A servo motor's rotor core is stacked from sheets on an 18.02 mm shaft, whose keyway is 3 mm wide and 1.6 mm deep, and turns at up to 6000 rpm with up to 2.2 N m. It carries two rows of ten arc magnets, each row 13.5 mm long; a magnet's inner radius is 13 mm, it spans 32° and it is 1.2 mm thick at its edges. The stator has twelve slots, so the torque ripples every 6°, and the second row must stand 3° from the first to cancel that; the sheets should place the magnets without a fixture, for 60,000 rotors a year.

The core turns with its magnets, so the field in it is nearly steady and eddy currents matter little. I can use M400-50A at 0.5 mm, and 27 sheets make each row of 13.5 mm. They are stamped in a progressive die from strip with bonding varnish.

The outside is 26 mm, the magnets' inner face. Ten ribs, 0.8 mm wide and 0.6 mm high, stand between them. Two neighbours leave 0.9 mm at that radius, so each magnet has about 0.05 mm beside its rib, and the ribs stay below the magnets' edges.

In the bore of 18.05 mm a tab, 2.9 mm wide and 1.3 mm high, enters the shaft's keyway. The ribs are turned by 1.5° from symmetry about this tab. Stacked the other way up, the same sheet turns them by 1.5° the other way, and the two rows stand 3° apart. One die makes all 54 sheets.

The part in build123d (millimetres):

```python
"""Rotor lamination. Its ribs are turned by half the stagger from symmetry about the key tab: the second row is stacked the other way up."""

from build123d import *

POLES = 10
ROTOR_T = 0.5
STAGGER = 3
CORE_D, CORE_BORE, RIB, TAB = 26, 18.05, (0.8, 0.6), (2.9, 1.3)
RIB_ANGLES = [STAGGER / 2 + (i + 0.5) * 360 / POLES for i in range(POLES)]

with BuildPart() as part:
    with BuildSketch():
        Circle(CORE_D / 2)
        with Locations(*[Location((0, 0, 0), (0, 0, a)) * Location((0, CORE_D / 2)) for a in RIB_ANGLES]):
            Rectangle(RIB[0], 2 * RIB[1])
        Circle(CORE_BORE / 2, mode=Mode.SUBTRACT)
        with Locations((0, CORE_BORE / 2)):
            Rectangle(TAB[0], 2 * TAB[1])
    extrude(amount=ROTOR_T)

result = part.part
```
